- Underside of a drone's detachable right outer wing.
- Datum: leading edge at the panel's root; x outward, y aft.
- The panel is 870 mm long. Its chord falls from 330 to 210 mm, with the 75% line straight at y = 247.5 mm. The underside bulges by 3.2% of the chord.
- Ribs at x = 231.5, 513.5 and 800.5 mm; spanwise webs at y = 78, 142 and 208 mm.
- The upper skin meets it at the leading and trailing edges.
- The aileron turns about the 75% line, from x = 234.5 to 797.5 mm, ±20°.
- A servo must come out downward: with its arm it fills x = 495 to 540 mm, and 49 mm along the chord about y = 176.5 mm.
- At 3 g the panel lifts about 195 N. Rain, sun, −15 to +40 °C.
- 60 a year.

The underside is a shallow shell, at most about 11 mm deep, without undercuts. It is formed from polycarbonate, 1.1 mm thick when finished, and trimmed on a router. A laid-up carbon skin would be lighter, but takes far more handwork per piece.

The skin isn't meant to carry the load alone. The ribs and webs are bonded to it and keep it from buckling. At the leading edge it ends in a square land, where it is bonded to the upper skin.

The aileron's bay runs from x = 233 to 799 mm, 1.5 mm beyond the surface at each end. It starts 6 mm ahead of the hinge line.

The servo's hatch is 100 × 56 mm, which leaves 3.5 mm fore and aft of the servo's lugs, and room for the linkage. A 37 mm strip remains between hatch and bay. The corners are rounded, as sharp ones would start cracks in polycarbonate.

CAD program (FreeCAD, mm):

```python
"""Lower wing skin."""

import math
import FreeCAD as App
import Part
from FreeCAD import Vector

SKIN = 1.1
BOND = 0.08  # half the bond line between an upper and a lower skin
LIP = SKIN + BOND  # the square land at a leading edge
TRAIL = 1.4  # half the thickness of a trailing edge; the adhesive that fills it is left out
PLATE = 3
UPPER, LOWER = 1, -1
STEPS = 22  # steps between the points on a skin's section
ROOT_CHORD, TIP_CHORD, PANEL = 330, 210, 870
FOIL = {UPPER: (0.096, 0.34, 2, 1), LOWER: (0.032, 0.15, 3, 5)}  # height and place of the crest in chords, fullness of the nose, straightness of the rear
HINGE_SHARE, HINGE_Z = 0.75, 5  # the hinge line is square to the ribs
HINGE_Y = HINGE_SHARE * ROOT_CHORD
WING_RIBS = (231.5, 513.5, 800.5)  # the aileron's inner end, the servo, the aileron's outer end
COVE = 6
ARM_X = 13
COVER = (100, 56)
COVER_Y = -71


def share(t):
    """The share of the chord at t, in short steps round the leading edge."""
    return t * t * (1 + t) / 2


def rise(u, top, end, crest, nose, rear):
    """Height of a skin over the chord line at the share u of the chord."""
    if u <= crest:
        return LIP + (top - LIP) * math.sqrt(1 - (1 - u / crest) ** nose)
    v = (u - crest) / (1 - crest)
    return top - (top - end) * v * v * (1 + rear) / (1 + rear * v)


def chord_at(x):
    return ROOT_CHORD + (TIP_CHORD - ROOT_CHORD) * x / PANEL


def wing_surface(x, t, half):
    """The outer panel: x from its root, z = 0 on the chord plane."""
    chord = chord_at(x)
    return Vector(x, HINGE_Y + chord * (share(t) - HINGE_SHARE), half * rise(share(t), FOIL[half][0] * chord, TRAIL, *FOIL[half][1:]))


def outward(surface, s, t, half, step=1e-4):
    along = surface(s + step, t, half) - surface(s - step, t, half)
    across = surface(s, min(t + step, 1), half) - surface(s, max(t - step, 0), half)
    return (along.cross(across) * half).normalize()


def under(surface, s, t, half, depth):
    """The point that lies depth beneath the outside."""
    return surface(s, t, half) - outward(surface, s, t, half) * depth


def spread(first, last, count):
    return [first + (last - first) * k / count for k in range(count + 1)]


def curve(point, step=1e-3):
    """A spline through point(0) to point(1)."""
    points = [point(t) for t in spread(0, 1, STEPS)]
    # tangents at the points, for a cubic with continuous curvature and fixed end tangents
    ways = [(point(step) - point(0)) * (1 / (step * STEPS))]
    factors = [0]
    for k in range(1, STEPS):
        factors.append(1 / (4 - factors[-1]))
        ways.append(((points[k + 1] - points[k - 1]) * 3 - ways[-1]) * factors[-1])
    ways.append((point(1) - point(1 - step)) * (1 / (step * STEPS)))
    for k in range(STEPS - 1, 0, -1):
        ways[k] = ways[k] - ways[k + 1] * factors[k]

    poles = [points[0], points[0] + ways[0] * (1 / 3)]
    for k in range(1, STEPS):
        poles.append((points[k] + ways[k] * (1 / 3)) * 2 - (points[k + 1] - ways[k + 1] * (1 / 3)))
    poles += [points[-1] - ways[-1] * (1 / 3), points[-1]]
    spline = Part.BSplineCurve()
    spline.buildFromPolesMultsKnots(poles, [4] + [1] * (STEPS - 1) + [4], spread(0, STEPS, STEPS), False, 3)
    return spline


def lines(*points):
    return [Part.LineSegment(a, b).toShape() for a, b in zip(points, points[1:])]


def foil_section(surface, s, half, depth):
    """A skin's section at a depth. It ends plumb under the trailing edge and keeps to the section's plane."""
    trailing, last = surface(s, 1, half), under(surface, s, 1, half, depth)
    square = (surface(s + 0.01, 1, half) - surface(s - 0.01, 1, half)).cross(Vector(0, 0, 1))
    chordwise = trailing - surface(s, 0.999, half)
    reach = chordwise * ((trailing - last).dot(square) / chordwise.dot(square))

    def point(t):
        spot = under(surface, s, t, half, depth) + reach * t ** 8
        return Vector(trailing.x, spot.y, spot.z)
    return curve(point)


def skin_section(surface, s, half, depths=(0, SKIN)):
    outer, inner = (foil_section(surface, s, half, depth) for depth in depths)
    down = Vector(0, 0, -half * (LIP - BOND))
    return Part.Wire([
        outer.toShape(),
        *lines(outer.EndPoint, inner.EndPoint),
        inner.toShape(),
        *lines(inner.StartPoint, inner.StartPoint + down, outer.StartPoint + down, outer.StartPoint),
    ])


def wing_skin(half):
    return Part.makeLoft([skin_section(wing_surface, x, half) for x in spread(0, PANEL, 6)], True, False, False, 8)


AILERON_LINK = Vector(WING_RIBS[1] + PLATE / 2, HINGE_Y, HINGE_Z)
COVER_AT = Vector(ARM_X - 1.25, COVER_Y, 0)


def rounded_block(x, y, length, width, radius):
    """A block with rounded upright edges, from its low corner at x, y and 50 to each side of the chord plane."""
    block = Part.makeBox(length, width, 100, Vector(x, y, -50))
    return block.makeFillet(radius, [e for e in block.Edges if e.BoundBox.ZLength > 99])


def flap_openings(ribs, link, half):
    """What is cut from a skin: the control surface's bay and, underneath, the servo's hatch."""
    openings = [rounded_block(ribs[0] + PLATE / 2, link.y - COVE, ribs[-1] - ribs[0] - PLATE, 120, 2.5)]
    if half == LOWER:
        centre = link + COVER_AT
        openings.append(rounded_block(centre.x - COVER[0] / 2, centre.y - COVER[1] / 2, *COVER, 6))
    return openings


half = LOWER

skin = wing_skin(half)
for opening in flap_openings(WING_RIBS, AILERON_LINK, half):
    skin = skin.cut(opening)

result = skin
Part.show(result)
```
